Four of these on each small quadcopter, 200,000 a year, keep a 148 mm propeller off flat walls that the 147 g craft meets from any side at 0.5 m/s; the rotors stand on a 180 mm square, and each guard points out along the diagonal. Measured from the rotor axis and the shell joint, the blade tips turn about 23 mm up and the lowest blade edges 17 mm up. The pod offers a flat seat 3.6 mm up, from radius 10 mm to its edge at 15 mm and 46° to each side of the diagonal, with 2 mm pegs at radius 12.4 mm, ±26°, and a hole for a 1.7 mm tapping screw at the same radius on the diagonal; nothing may reach beyond 110 mm from the axis.

A wall parallel to the rotor square touches 45° off the diagonal, so the rim must reach past that angle. I run it to 51.5° each way at radius 89 mm, which leaves 14 mm between its inner face and the blade tips. Its ends turn in as 4 mm beads, so that they don't snag.

PP bends without cracking, and moulding gives root, spokes and rim in one piece. Three spokes pass under the blades with about 5.5 mm to spare at the tips, then rise to the rim. They are deepest, 5.2 mm, at 26 mm from the axis, and taper outward from there to save mass.

The root is a 90° sector on the two pegs, which stop it turning; the screw only holds it down. The drift carries ½ × 0.147 × 0.5² = 18 mJ. Whether the spokes then stay off the blades is still to be tested.

The part in CadQuery (millimetres):

```python
"""Guard."""

import math
import cadquery as cq

DRAFT = 0.6
PLAY = 0.2
POD_R = 15
CLEAR_D = 1.9
WELL_D = 3.6
SPOKE = [(13, 5.75, 3.9, 2.5), (17, 5.7, 4.3, 2.4), (26, 5.5, 5.2, 2.1), (42, 6, 4.9, 1.8), (58, 8.2, 4.3, 1.6), (72, 12.6, 3.8, 1.5), (81, 19, 3.2, 1.5), (86.4, 26.2, 2.7, 1.5), (88.6, 30.6, 1.6, 1.4)]
SPOKE_ANGLES = (-37, 0, 37)
RIM_R, RIM_Z, RIM_W, RIM_H, RIM_ANGLE = 89, 31, 1.9, 4.5, 51.5
ROOT_R, ROOT_Z, ROOT_H, ROOT_ANGLE = 10.2, 3.6, 4.2, 45
GUARD_SCREW_R, GUARD_PEG_ANGLE, GUARD_SEAT = 12.4, 26, 6


def slopes(table):
    rates = [[(q - p) / (b[0] - a[0]) for p, q in zip(a, b)] for a, b in zip(table, table[1:])]
    return [rates[0], *([2 * p * q / (p + q) if p * q > 0 else 0 for p, q in zip(a, b)] for a, b in zip(rates, rates[1:])), rates[-1]]


def along(table, s):
    """The values of a table at s, on a smooth curve that never overshoots them."""
    k = min(max(sum(row[0] <= s for row in table) - 1, 0), len(table) - 2)
    step = table[k + 1][0] - table[k][0]
    t, ends = (s - table[k][0]) / step, zip(table[k], table[k + 1], *slopes(table)[k : k + 2])
    return [a + t * t * (3 - 2 * t) * (b - a) + t * (1 - t) * step * ((1 - t) * p - t * q) for a, b, p, q in ends][1:]


def on_arm(arm, u, v, z=0):
    c, s = math.cos(math.radians(arm)), math.sin(math.radians(arm))
    return (u * c - v * s, u * s + v * c, z)


def pin(d, tip, root, x=0, y=0):
    """A drafted boss or cored hole along z, d across at its tip."""
    long = abs(tip - root)
    return cq.Solid.makeCone(d / 2 + long * math.tan(math.radians(DRAFT)), d / 2, long, cq.Vector(x, y, root), cq.Vector(0, 0, tip - root))


def bar(centre, a, b):
    """A bar's section, between an ellipse and a rectangle, with the half axes a and b."""
    turns = [(math.cos(k * math.pi / 6), math.sin(k * math.pi / 6)) for k in range(12)]
    points = [centre + (a * c + b * s) * (abs(c) ** 3 + abs(s) ** 3) ** (-1 / 3) for c, s in turns]
    return cq.Wire.assembleEdges([cq.Edge.makeSpline(points, periodic=True, parameters=list(range(13)))])


def stations(rows, each):
    """Rows with others between them, and the way that the rows run at each."""
    table = [(k, *row) for k, row in enumerate(rows)]
    return [(along(table, k / each), [q - p for p, q in zip(along(table, k / each - 0.01), along(table, k / each + 0.01))]) for k in range(each * (len(rows) - 1) + 1)]


GUARD_PEGS = [on_arm(turn, GUARD_SCREW_R, 0)[:2] for turn in (GUARD_PEG_ANGLE, -GUARD_PEG_ANGLE)]

sections = []
for (r, z, deep, wide), (out, up, *_) in stations(SPOKE, 2):
    sections.append(bar(cq.Vector(r, 0, z), cq.Vector(-up, 0, out).normalized() * (deep / 2), cq.Vector(0, wide / 2, 0)))
spoke = cq.Workplane(obj=cq.Solid.makeLoft(sections))

bead = (
    cq.Workplane("XZ")
    .polyline([(0, -2.2), (1.9, -2.2), (2, 0), (1.9, 2.2), (0, 2.2)])
    .close()
    .revolve(360, (0, 0, 0), (0, 1, 0))
    .edges("%CIRCLE")
    .edges(">Z or <Z")
    .fillet(1.2)
)

middle = ROOT_Z + ROOT_H / 2
root = (
    cq.Workplane("XZ")
    .polyline([(ROOT_R + 0.1, ROOT_Z), (POD_R + 0.4, ROOT_Z), (POD_R + 0.5, middle), (POD_R + 0.3, ROOT_Z + ROOT_H), (ROOT_R + 0.1, ROOT_Z + ROOT_H + 0.4), (ROOT_R, middle)])
    .close()
    .revolve(2 * ROOT_ANGLE, (0, 0, 0), (0, 1, 0))
    .rotate((0, 0, 0), (0, 0, 1), -ROOT_ANGLE)
)
rim = (
    cq.Workplane("XZ")
    .newObject([bar(cq.Vector(RIM_R, 0, RIM_Z), cq.Vector(0, 0, RIM_H / 2), cq.Vector(RIM_W / 2, 0, 0))])
    .toPending()
    .revolve(2 * RIM_ANGLE, (0, 0, 0), (0, 1, 0))
    .rotate((0, 0, 0), (0, 0, 1), -RIM_ANGLE)
)
guard = root.union(rim)
for turn in SPOKE_ANGLES:
    guard = guard.union(spoke.rotate((0, 0, 0), (0, 0, 1), turn))
for turn in (RIM_ANGLE, -RIM_ANGLE):  # the rim ends in beads that turn inward
    guard = guard.union(bead.translate((RIM_R - 0.7, 0, RIM_Z)).rotate((0, 0, 0), (0, 0, 1), turn))
for at in GUARD_PEGS:
    guard = guard.cut(pin(2 + PLAY, ROOT_Z + 2.6, ROOT_Z - 1, *at))
guard = guard.cut(pin(WELL_D - 0.2, GUARD_SEAT, 10, GUARD_SCREW_R)).cut(pin(CLEAR_D, ROOT_Z - 1, 8, GUARD_SCREW_R))

result = guard
```
